Design the foremost cross frame of an unmanned aircraft's fuselage, a tube of 157 mm bore. Taking y across and z up from the tube's axis, it must fit round two side strips, 14 mm high about z = 0 with their inner faces at y = ±72; a belly member 28 mm wide with its top at z = -62; and a tray 100 mm wide and 3 mm thick with its top at z = -48. All are bonded to it. A 5 kg battery, 100 mm wide and reaching from z = -48 to 54, ends 6 mm behind the frame, which must stop it if its straps slip: allow 250 N. Ahead, a radio shelf stands on four M3 spacers at y = ±43, z = 32 and -22. Leave ways for leads at y = ±64, z = -18. Forty are built each year.

This is a flat piece with many cut-outs and, but for two glued pads, no thickness to shape, so laser-cut birch plywood does it without tooling. I use 6 mm, which also gives the glue a useful edge against the tube.

The disc is 156.8 mm across, for a 0.1 mm glue line all round. Notches take the side strips and the belly member, and a slot takes the tray. The slot is 1.5 mm higher than the tray's top, which leaves room to thread the tray through.

The central opening is 66 mm wide, from z = -36 to 56. The battery is 100 mm wide, so 17 mm of frame stays in its way on each side, with more below. The opening's 18 mm corner radii avoid sharp corners in the wood. Two 14 mm holes pass the side leads, and four 3.4 mm holes take the shelf's screws.

The shelf's screws enter from behind, and their button heads and washers stand 2.15 mm off the aft face at y = ±43. Against a bare frame, a slipping battery would drive its 250 N onto four screw heads, which can pierce a lithium pack. So a 3 mm plywood pad is glued to the aft face on each side before the frame is built in, between the screws, from y = 33 to 50 and z = -15 to 25: it stands 0.85 mm prouder than the heads, and leaves 3 mm to the battery.

The part in CadQuery (millimetres):

```python
"""Nose frame. The battery's front stop. The radio's shelf stands ahead of it, and is reached from the front end of the tube."""

import cadquery as cq

BOND, GLUE_LINE = 0.2, 0.1  # play of a glued seat across it, and on one face
PLY, THICK_PLY = 3, 6
CLEAR = {2: 2.4, 2.5: 2.9, 3: 3.4, 4: 4.5, 5: 5.5, 6: 6.6, 8: 9}
BODY_R = 80
BODY_WALL = 1.5
INSIDE_R = BODY_R - BODY_WALL - GLUE_LINE
NOSE_FRAME_X = 336
SILL = (6, 14)
SILL_Y = 75
TRAY = (14, NOSE_FRAME_X + THICK_PLY / 2, 50)
TRAY_Z = -48
KEEL_TOP = -62
KEEL_HALF = 14
WAY_Y = 64
WAY_Z = -18
WAY_D = 14
STACK_HOLES = (54, 86)
RADIO_Z = 5
PAD_Y, PAD = 41.5, (17, 40)  # pads between the shelf's screws, thicker than their heads and washers


def across(x):
    """The plane of a fuselage frame: its x is the aircraft's y, its y is up."""
    return cq.Workplane("YZ", origin=(x, 0, 0))


window = (
    across(-THICK_PLY / 2)
    .pushPoints([(-33, -36)])
    .rect(66, 92, centered=False)
    .extrude(THICK_PLY)
    .edges("|X")
    .fillet(18)
)

frame = (
    across(-THICK_PLY / 2)
    .circle(INSIDE_R)
    .extrude(THICK_PLY)
    # sill notches
    .pushPoints([(SILL_Y + 2, 0), (-SILL_Y - 2, 0)])
    .rect(SILL[0] + 4 + BOND, SILL[1] + BOND)
    .cutBlind(THICK_PLY)
    # cable ways
    .pushPoints([(WAY_Y, WAY_Z), (-WAY_Y, WAY_Z)])
    .circle(WAY_D / 2)
    .cutBlind(THICK_PLY)
    # keel notch
    .pushPoints([(-KEEL_HALF - 0.15, -90)])
    .rect(2 * (KEEL_HALF + 0.15), KEEL_TOP + 0.15 + 90, centered=False)
    .cutBlind(THICK_PLY)
    # tray slot
    .pushPoints([(-TRAY[2] - 0.15, TRAY_Z - PLY - 0.1)])
    .rect(2 * (TRAY[2] + 0.15), PLY + 0.1 + 1.5, centered=False)
    .cutBlind(THICK_PLY)
    # screw holes of the radio's shelf
    .center(0, RADIO_Z)
    .rarray(STACK_HOLES[1], STACK_HOLES[0], 2, 2)
    .circle(CLEAR[3] / 2)
    .cutBlind(THICK_PLY)
    .cut(window)
)

# the pads, glued to the aft face, stop the battery short of the screw heads
pads = (
    across(-THICK_PLY / 2)
    .pushPoints([(PAD_Y, RADIO_Z), (-PAD_Y, RADIO_Z)])
    .rect(*PAD)
    .extrude(-PLY)
)

result = frame.union(pads)
```
